This shaft carries the upper rotor of a small flying toy, and is pushed up from below through a nylon frame. All levels are in mm from the bottom of the lowest bearing.

- Lowest bearing: bore 3.1, 0 to 3, flared to 3.5 at its lower end.
- Gear wheel: 3.1 to 6.8, bore 2.37 with two flats 2.15 apart. The shaft must lift it against the bearing above.
- Bearings: bore 2.1, 6.9 to 9.9 and 63.5 to 66.5.
- Loose steadies: bore 2.2, near 29.5, 37.5 and 49.5.
- Rotor head: bore 2.03 from 66.8, with flats 1.55 apart from 70.6 to its top at 73.8. A 1 mm spring pin crosses it at 72, square to the flats.

It runs at 4,300 rpm in hover and 4,950 at most. Torque is 2 mN m in hover and 6 at stall. The rotor may be pulled with 50 N. It runs dry. We need 300,000 a year.

Dry running in nylon, low weight and a stepped shape with flats all point to injection-moulded acetal. A steel shaft would be stiffer, but several times heavier, and would need its flats and cross hole machined.

The steps grow downward, so the shaft passes every bore from below. A 3 mm foot runs in the lowest bearing and ends in a shoulder that lifts the wheel. Above it, a 2.4 mm seat is 0.03 mm tight in the wheel, and two flats 2.1 mm apart carry the torque. The running length is 2 mm across. At stall it sees 16 x 6/(π x 2³) = 3.8 MPa in shear.

Flats 1.5 mm apart at the tip turn the rotor head and line up its pin hole. That is the weakest section in tension: 2.69 mm² less 1.5 for the hole leaves 1.19 mm², or 42 MPa at 50 N, which acetal bears. Seat and tip are chamfered to find their bores. The foot enters with its square shoulder first, and the flare of the lowest bearing guides it.

The part in CadQuery (millimetres):

```python
"""Long shaft, upright along z. The bottom of the lowest bearing, the brief's level 0, is at z = 23."""

import cadquery as cq

HUB_HIGH = 93
CLOSE = 0.1
LEAD_IN = 0.3
SHAFT_D = 2
LUG_T = 1.5
MOTOR_AT = 26
WHEEL_AT = MOTOR_AT + CLOSE
WHEEL_L = 3.7
JOURNAL_D, JOURNAL_AT, WHEEL_SEAT_D, WHEEL_FLATS = 3, MOTOR_AT - 2 * LUG_T, 2.4, 2.1  # the shaft's foot, and its seat in the wheel
TIP_FLATS, TIP_AT = 1.5, 0.6  # the shaft's tip, which clocks the head; its shoulder's level in the head
HUB_LEVELS = (-0.9, 3.5)
PIN_HOLE = 1
PIN_Z = 2
HEAD_TOP = HUB_LEVELS[1] + LEAD_IN

hub = HUB_HIGH

r, foot, seat, end, tip = SHAFT_D / 2, JOURNAL_D / 2, WHEEL_SEAT_D / 2, WHEEL_AT + WHEEL_L - CLOSE, hub + HEAD_TOP
part = (
    cq.Workplane("XZ")
    .polyline([(0, JOURNAL_AT), (foot - LEAD_IN, JOURNAL_AT), (foot, JOURNAL_AT + LEAD_IN), (foot, WHEEL_AT), (seat, WHEEL_AT), (seat, end - LEAD_IN), (r, end),
               (r, tip - 2 * LEAD_IN), (r - 0.4, tip), (0, tip)])
    .close()
    .revolve(360, (0, 0), (0, 1))
)
for level, flats, length in ((WHEEL_AT, WHEEL_FLATS, WHEEL_L), (hub + TIP_AT, TIP_FLATS, HEAD_TOP)):
    part = part.cut(
        cq.Workplane("XY", origin=(0, 0, level))
        .rarray(1, flats + SHAFT_D, 1, 2)
        .rect(2 * SHAFT_D, SHAFT_D)
        .extrude(length)
    )
part = part.cut(cq.Workplane("XZ", origin=(0, 0, hub + PIN_Z)).circle(PIN_HOLE / 2).extrude(SHAFT_D, both=True))

result = part
```
